Customers push an M8 inductive switch upwards into a gripper's body until it meets a shoulder. Something has to grip its barrel just below, at both ends of the body. The holder is to be made of two identical pieces; this is one of them.

- Barrel: 8 mm, vertical, 7 out from the body's end face.
- Overhang above: 40 deep, underside at height 89.5.
- End face below it: 100 wide, with two M4 threads 19 apart at height 75, 11.5 deep, either side of the barrel.
- The barrel must hold against cable pull and robot shocks, without crushing.
- Changing a switch should need one key and no loose nuts.
- Oil mist, some dust.
- Four pieces a gripper, 2,400 a year.

At 2,400 identical pieces a year one simple mould pays, and glass-filled polyamide grips a barrel without crushing it. The two halves part at the barrel's middle, so the mould opens straight, with 1° draft on the sides.

Each half is 7 thick, which puts the joint close to the barrel's line, 7 from the end face. The groove's centre lies 0.15 outside the mating face. The barrel therefore holds the halves 0.3 apart, and the screws' pull goes into the grip.

Two M4 x 20 screws pass through both halves into the body. Their heads sink into 7.4 mm counterbores over 3 mm of material, which leaves about 10 mm in the thread. The piece is 30 wide and 20 high. Its top edge lies 14.2 above the screws, which leaves a gap of 0.3 under the overhang. At 14.5 it would be level with the overhang's underside, and a piece moulded slightly large could jam. Two pockets, 7 x 7 and 4.5 deep, thin the thick corners away from the screws, against sink marks.

The part in FreeCAD (millimetres):

```python
"""Sensor clamp. One half of a holder; z = 0 is the face that meets the other half, and the switch lies along x.

x points up, and the origin lies at height 79.2.
"""

import math

import FreeCAD as App
import Part
from FreeCAD import Vector

BEAM_Z = 89.5
CLAMP_THICK, CLAMP_WIDTH, CLAMP_HEIGHT, CLAMP_R, CLAMP_DRAFT = 7, 30, 20, 2, 1
CLAMP_SCREW_Y = 9.5
CLAMP_SCREW_Z = 75
CLAMP_GAP = 0.3  # under the overhang, for a piece moulded slightly large
CLAMP_SCREW_X = CLAMP_SCREW_Z - (BEAM_Z - CLAMP_GAP - CLAMP_HEIGHT / 2)
CLAMP_CLEAR, CLAMP_COUNTERBORE, CLAMP_SEAT = 4.5, 7.4, 3
CLAMP_CORE, CLAMP_CORE_X, CLAMP_CORE_DEPTH, CLAMP_CORE_R = (7, 7), 4.5, 4.5, 1
SENSOR_D = 8
SENSOR_SQUEEZE = 0.15
DOWN = Vector(0, 0, -1)


def holes(spots, face, d, depth):
    """Round holes at spots, into a face that looks the given way."""
    return [Part.makeCylinder(d / 2, depth, spot, -face) for spot in spots]


def rounded_rectangle(length, width, r, centre):
    """Wire of a rectangle with round corners, parallel to XY."""
    x, y = length / 2 - r, width / 2 - r
    corners = [(x, y, 0), (-x, y, 90), (-x, -y, 180), (x, -y, 270)]
    arcs = [
        Part.makeCircle(r, centre + Vector(cx, cy, 0), Vector(0, 0, 1), a, a + 90)
        for cx, cy, a in corners
    ]
    edges = []
    for arc, following in zip(arcs, arcs[1:] + arcs[:1]):
        start = arc.valueAt(arc.LastParameter)
        end = following.valueAt(following.FirstParameter)
        edges += [arc, Part.makeLine(start, end)]
    return Part.Wire(edges)


def drafted_block(length, width, r, height, draft, centre):
    """Block with round corners that narrows upwards by the draft angle."""
    inset = height * math.tan(math.radians(draft))
    bottom = rounded_rectangle(length, width, r, centre)
    top = rounded_rectangle(
        length - 2 * inset, width - 2 * inset, r - inset, centre + Vector(0, 0, height)
    )
    return Part.makeLoft([bottom, top], True, True)


clamp = drafted_block(CLAMP_HEIGHT, CLAMP_WIDTH, CLAMP_R, CLAMP_THICK, CLAMP_DRAFT, Vector(0, 0, 0))
sensor = Part.makeCylinder(
    SENSOR_D / 2, 2 * CLAMP_HEIGHT, Vector(CLAMP_HEIGHT, 0, -SENSOR_SQUEEZE), Vector(-1, 0, 0)
)
clamp = clamp.cut(sensor)

for y in (1, -1):
    core = drafted_block(
        *CLAMP_CORE, CLAMP_CORE_R, CLAMP_CORE_DEPTH, CLAMP_DRAFT,
        Vector(CLAMP_CORE_X, y * CLAMP_SCREW_Y, 0)
    )
    clamp = clamp.cut(core)
clamp = clamp.removeSplitter()
core_edges = [e for e in clamp.Edges if abs(e.CenterOfMass.z - CLAMP_CORE_DEPTH) < 0.01]
clamp = clamp.makeFillet(CLAMP_CORE_R / 2, core_edges)

counterbore_top = CLAMP_COUNTERBORE / 2 + CLAMP_THICK * math.tan(math.radians(CLAMP_DRAFT))
for y in (1, -1):
    clamp = clamp.cut(Part.makeCone(
        CLAMP_COUNTERBORE / 2, counterbore_top, CLAMP_THICK,
        Vector(CLAMP_SCREW_X, y * CLAMP_SCREW_Y, CLAMP_SEAT)
    ))
screw_spots = [Vector(CLAMP_SCREW_X, y * CLAMP_SCREW_Y, 0) for y in (1, -1)]
for hole in holes(screw_spots, DOWN, CLAMP_CLEAR, CLAMP_SEAT):
    clamp = clamp.cut(hole)

result = clamp
Part.show(result)
```
